Please design the disposable tip that carries up to 5 mL of liquid on an air-displacement hand pipette. We need 5 million a year.

Measure everything from the rim, along the axis toward the spout:
- The pipette's cone, when seated, ends at 11.5 mm. It is 12 mm across there and widens 0.07 mm in diameter per mm toward the rim.
- An ejector sleeve of 13.2 mm bore pushes on the rim at 0.
- The tip hangs in a 12.7 mm rack hole, and at least 90 mm of it must enter a 14.5 mm tube bore.

Limits: 130 mm long, 2.5 g, 50 N to push on, 40 N to eject. It must stay airtight with 1 N sideways at the spout. Keep 15 mm of air between 5 mL of liquid and the cone.

It meets water, ethanol and dilute bleach, and one autoclave cycle at 121 °C, off the pipette. Users must see the liquid.

The grip decides the socket. Full-length contact at 0.05 mm interference would need about 70 N, so only two bands touch the cone: one at the mouth against rocking, one at the cone's end to seal. A 0.06 mm hollow separates them. The estimate is 37 N on and 28 N off, to be tested.

Undyed medical polypropylene stands the steam and liquids and shows the level. At this volume it is injection moulded, so every outside diameter falls toward the spout, and a 0.1 mm ring in the bore keeps the tip on the core until it is stripped.

The barrel starts at 12.4 mm to pass the rack hole, and a sloping shoulder above it rests on the hole's edge. A slow taper to 8.8 mm, then a steep nozzle, leaves 18 mm of air above 5 mL in a length of 117 mm. The 14.2 mm lip gives the sleeve 0.5 mm to push on. Walls of 0.6 to 0.7 mm bring the mass to about 2 g.

CAD program (build123d, mm):

```python
"""Tip."""

from math import radians, tan
from build123d import *

LENGTH = 117
LIP_D, LIP_L = 14.2, 0.7
COLLAR_D, COLLAR_END_D, COLLAR_L = 14, 13.2, 13.7
SHOULDER_L = 0.8
BARREL_D, BARREL_END_D = 12.4, 8.8
NOZZLE_D, NOZZLE_L = 8.7, 15  # starts just under the barrel's size: a faint ring line
SPOUT_D, SPOUT_END_D, SPOUT_L = 2.8, 2.7, 1.2
LIP_R, BLEND_R = 0.1, 0.6
DRAFT = 1
CONE_END_D, CONE_TAPER = 12, 0.07
SEAT_DEPTH, SEAT_PRESS = 11.5, 0.05  # depth of the cone's end, and its interference in both bands of the socket
WALL = 0.6
SOCKET_L = 13.5  # has the cone's taper, down to a ledge inside the shoulder
LEAD_IN_D, LEAD_IN_L = 13, 0.7
GUIDE_L, SEAL_L = 0.5, 1  # the band at the mouth holds the tip straight, the band at the cone's end seals
RELIEF_H = 0.06  # the socket is hollowed clear of the cone between the bands, with no undercut
RING_AT, RING_W, RING_H = 15.4, 1.2, 0.1  # pull ring, keeps the tip on the core
ORIFICE_D = 1.5
BORE_R = 3  # lets the bore drain at both ends of the nozzle
BARREL_AT = COLLAR_L + SHOULDER_L
NOZZLE_AT = LENGTH - NOZZLE_L
SPOUT_AT = LENGTH - SPOUT_L
BORE_AT, BORE_END_AT = SOCKET_L + SHOULDER_L, NOZZLE_AT - WALL / 2
DRAFT_SLOPE = tan(radians(DRAFT))
BARREL_SLOPE = (BARREL_D - BARREL_END_D) / 2 / (NOZZLE_AT - BARREL_AT)
RELIEF_AT, SEAL_AT = LEAD_IN_L + GUIDE_L, SEAT_DEPTH - SEAL_L


def corners(sketch, *places):
    """The corners of a half section at these places along the axis."""
    return [v for v in sketch.vertices() if any(abs(v.Y - at) < 1e-6 for at in places)]


def on_socket(at, sunk=0):
    """A point of the half section on the socket's taper, or sunk below it."""
    return (CONE_END_D - SEAT_PRESS + CONE_TAPER * (SEAT_DEPTH - at)) / 2 + sunk, at


def on_bore(at, proud=0):
    """A point of the half section on the barrel's bore, or standing proud of it."""
    return BARREL_D / 2 - WALL - BARREL_SLOPE * (at - BARREL_AT) - proud, at


def outside():
    """Lip, collar, shoulder, barrel, nozzle and spout, as a solid."""
    with BuildPart() as body:
        with BuildSketch(Plane.XZ) as section:
            with BuildLine():
                Polyline(
                    (0, 0),
                    (LIP_D / 2, 0),
                    (LIP_D / 2 - DRAFT_SLOPE * LIP_L, LIP_L),
                    (COLLAR_D / 2, LIP_L + LIP_R),
                    (COLLAR_END_D / 2, COLLAR_L),
                    (BARREL_D / 2, BARREL_AT),
                    (BARREL_END_D / 2, NOZZLE_AT),
                    (NOZZLE_D / 2, NOZZLE_AT),
                    (SPOUT_D / 2, SPOUT_AT),
                    (SPOUT_END_D / 2, LENGTH),
                    (0, LENGTH),
                    close=True,
                )
            make_face()
            fillet(corners(section, LIP_L), LIP_R)
            fillet(corners(section, COLLAR_L, BARREL_AT, SPOUT_AT), BLEND_R)
        revolve(axis=Axis.Z)
    return body.part


def passage():
    """Lead-in, guide band, relief, sealing band, ledge, pull ring, bore and orifice, as a solid."""
    ring_start, ring_end = on_bore(RING_AT - RING_W / 2), on_bore(RING_AT + RING_W / 2)
    with BuildPart() as room:
        with BuildSketch(Plane.XZ) as section:
            with BuildLine():
                Polyline((0, 0), (LEAD_IN_D / 2, 0), on_socket(LEAD_IN_L), on_socket(RELIEF_AT))
                ThreePointArc(on_socket(RELIEF_AT), on_socket((RELIEF_AT + SEAL_AT) / 2, RELIEF_H), on_socket(SEAL_AT))
                Polyline(on_socket(SEAL_AT), on_socket(SOCKET_L), on_bore(BORE_AT), ring_start)
                ThreePointArc(ring_start, on_bore(RING_AT, RING_H), ring_end)
                Polyline(
                    ring_end,
                    on_bore(BORE_END_AT),
                    (ORIFICE_D / 2 + DRAFT_SLOPE * SPOUT_L, SPOUT_AT),
                    (ORIFICE_D / 2, LENGTH),
                    (0, LENGTH),
                    (0, 0),
                )
            make_face()
            fillet(corners(section, LEAD_IN_L, SOCKET_L, BORE_AT), BLEND_R)
            fillet(corners(section, BORE_END_AT, SPOUT_AT), BORE_R)
        revolve(axis=Axis.Z)
    return room.part


with BuildPart() as tip:
    add(outside())
    add(passage(), mode=Mode.SUBTRACT)

result = tip.part
```
